A 3.1 kg bench instrument is carried by a hand through an opening in its cast arm. This part lines one half of that opening, so that the hand meets no raw casting. At the arm's side face the opening is 97 mm high, with a straight rear edge. Measured to its sharp corners it is 39.5 mm deep at top and bottom, and about 34.6 mm at mid-height, where the front edge bulges inward on a 150 mm radius. The other corners have 18 mm radii, and the shape is symmetrical about mid-height. Its walls are only as deep as the casting's side wall is thick, 4 to 4.5 mm, and close in by 1.5 degrees a side. Behind them the arm is hollow down to its middle plane, 22 mm in, where the liner from the opposite side also ends. The side face is flat for 5 mm around the opening. Leave at least 85 x 27 mm for the fingers. The palm may press with 95 N, about three times the weight. It is wiped with 70% ethanol; 40,000 are needed a year.

The casting holds the sleeve only over its outer 4 mm; the other 18 mm stands free in the hollow arm and carries the hand by itself. With 95 N spread over the 44 mm of both liners, 39 N falls on each free part, on average 9 mm from the casting, which makes 350 N mm. Even at the narrow top, taken as a flat strip 35 mm wide, that bends the ABS with about 25 MPa, and it yields at about 40 MPa. So a thin moulded ABS sleeve is enough. Its wall is about 1.55 mm and follows the opening. The 1.5 degree taper of the casting serves as the mould's draft.

The sleeve is about 0.35 mm a side smaller than the opening, and a gap-filling glue takes up the room. Over 97 mm the casting may come 0.3 mm small and the sleeve 0.2 mm large, and paint takes 0.1 mm, together 0.3 mm a side, so 0.05 mm is left at worst. A gap of only 0.05 mm, enough for a film of glue, would then be 0.25 mm a side too tight. On this taper each 0.1 mm a side too tight holds the flange 3.8 mm off the face, so it would stand about 9.5 mm proud.

The sleeve stops 0.25 mm short of the middle plane, which leaves 0.5 mm between two liners. A casting 0.25 mm narrow and two sleeves each 0.1 mm long take 0.45 mm of that. If each stopped only 0.05 mm short, they would push each other out by 0.35 mm.

A flange 1.5 mm thick reaches 2 mm past the opening's edge and hides both the joint and the casting's edge. Its outer rim is rounded to 0.8 mm. The inner edge of the mouth, which the fingers bend round under load, is rounded to 1 mm; left square, it would press into them. The parting line lies under this flange.

Because the shape is symmetrical about mid-height, one mould serves both sides of the arm. At the narrowest section about 92 x 29.6 mm stays clear for the fingers.

The model, in build123d:

```python
"""Handle liner. Built from the middle of the arm (z = 0) outward; the liners of both sides are alike.
x runs rearward from the microscope's optical axis, and y = 0 is the opening's mid-height."""

from math import acos, sin, tan
from build123d import *

ADD = Mode.ADD
CUT = Mode.SUBTRACT
ARM_Y = 22
HANDLE = [(128.5, 149.5, 18), (128.5, 246.5, 18), (89, 246.5, 18), (95, 198, 150), (89, 149.5, 18)]
HANDLE_MIDDLE = (HANDLE[0][1] + HANDLE[1][1]) / 2


def outline(corners):
    """A face from corners (x, y) or (x, y, radius)."""
    if sum(a[0] * b[1] - b[0] * a[1] for a, b in zip(corners, corners[1:] + corners[:1])) < 0:
        corners = corners[::-1]
    marks = []
    for before, here, after in zip(corners[-1:] + corners[:-1], corners, corners[1:] + corners[:1]):
        at = Vector(here[:2])
        a, b = (Vector(before[:2]) - at).normalized(), (Vector(after[:2]) - at).normalized()
        r, half = here[2] if len(here) > 2 else 0, acos(a.dot(b)) / 2
        marks.append((at + a * r / tan(half), at + (a + b).normalized() * (r / sin(half) - r), at + b * r / tan(half)) if r else (at, None, at))
    edges = []
    for (start, middle, end), following in zip(marks, marks[1:] + marks[:1]):
        edges += [Edge.make_three_point_arc(start, middle, end)] if middle is not None else []
        edges.append(Edge.make_line(end, following[0]))
    return Face(Wire(edges))


def inset(face, by):
    inner = Face(face.outer_wire().offset_2d(-by, kind=Kind.INTERSECTION)) if by else face
    return inner if inner.normal_at().Z > 0 else -inner


def pad(face, start, end, draft=0, on=Plane.XY, mode=ADD):
    """Extrudes a face from one height to another; with draft it narrows toward the end."""
    way = (0, 0, abs(end - start))
    solids = [Solid.extrude_taper(f, way, draft) if draft else Solid.extrude(f, way) for f in face.faces()]
    add([(s if end > start else s.mirror(Plane.XY)).moved(on.location * Pos(0, 0, start)) for s in solids], mode=mode)


opening = outline([(x, z - HANDLE_MIDDLE, r) for x, z, r in HANDLE])
with BuildPart() as liner:
    pad(inset(opening, -2), ARM_Y, ARM_Y + 1.5, 3)
    fillet(liner.faces().sort_by(Axis.Z)[-1].edges(), 0.8)
    pad(inset(opening, 0.38), ARM_Y, 0.25, 1.5)  # room for glue and tolerances, around it and between the two liners
    pad(inset(opening, 1.9), ARM_Y + 1.5, 0, 1.5, mode=CUT)
    fillet(liner.faces().sort_by(Axis.Z)[-1].inner_wires()[0].edges(), 1)  # the mouth, which the fingers bend round

result = liner.part
```
